Inside the drum of a steel cable reel, spokes join the hubs to the drum's wall, eight at each end, 45° apart. Distances are from the reel's axis.

- The hub's surface is at 35 mm and the drum's inner surface at 145 mm. Both are round.
- The drum ends 10 mm outside the plane of the spokes, and nothing may stand out beyond it.
- Eight spokes must be able to pass 285 N m from hub to drum, at up to 93 rpm.
- On a brim-full reel the flange also bends the spoke sideways at the drum. Estimated moment: 160 N m for each spoke, of which the drum's wall takes an unknown share.
- The reel is handled roughly, in dusty shops.
- 3,200 spokes a year.

The sideways moment decides the section. I can't count on the drum's share, so the spoke must bear all 160 N m. An 18 x 3 mm round tube has a section modulus of 460 mm³ and sees 348 MPa, just under the 355 MPa yield of S355. With a 2 mm wall it would be 440 MPa. An 18 mm tube also stays 1 mm inside the drum's end. The torque adds little: of 285 / 8 = 36 N m, about 15 act crosswise at the drum, making 350 MPa.

At 3,200 a year, a plain saw cut at both ends is worth having. At 109.7 mm long, the outer end's edges would reach 144.98 mm from the axis. That would leave 0.02 mm inside the drum, and a saw cut alone varies by more, so spokes would jam. So the length is 109 mm, ± 0.3 mm: the edges reach 144.3 mm and pass with 0.7 mm to spare, or 0.4 mm on the longest spoke, and the weld fills the 1 mm left open at the drum. At the hub a square end leaves 1.2 mm open at its sides, which the weld fills. So no end needs shaping, and the spoke can go in either way round.

The part in build123d (millimetres):

```python
"""Inner spoke, along z; z = 0 is its hub end, 35 mm from the reel's axis."""

from math import sqrt
from build123d import *

DRUM_D = 300
SPOKE_D = 18
SPOKE_WALL = 3  # the coil presses the flanges apart, and bends the spokes at the drum
DRUM_T = 5
HUB_D = 70
SPOKE_PLAY = 0.7  # between the outer end's edges and the drum, so that a sawn spoke passes
INNER_SPOKE_L = round(sqrt((DRUM_D / 2 - DRUM_T - SPOKE_PLAY) ** 2 - (SPOKE_D / 2) ** 2) - HUB_D / 2, 1)


def annulus(outer, bore, plane=Plane.XY):
    with BuildSketch(plane) as section:
        Circle(outer / 2)
        if bore:
            Circle(bore / 2, mode=Mode.SUBTRACT)
    return section.sketch


outer = SPOKE_D
bore = SPOKE_D - 2 * SPOKE_WALL
length = INNER_SPOKE_L

with BuildPart() as piece:
    extrude(annulus(outer, bore), length)

result = piece.part
```
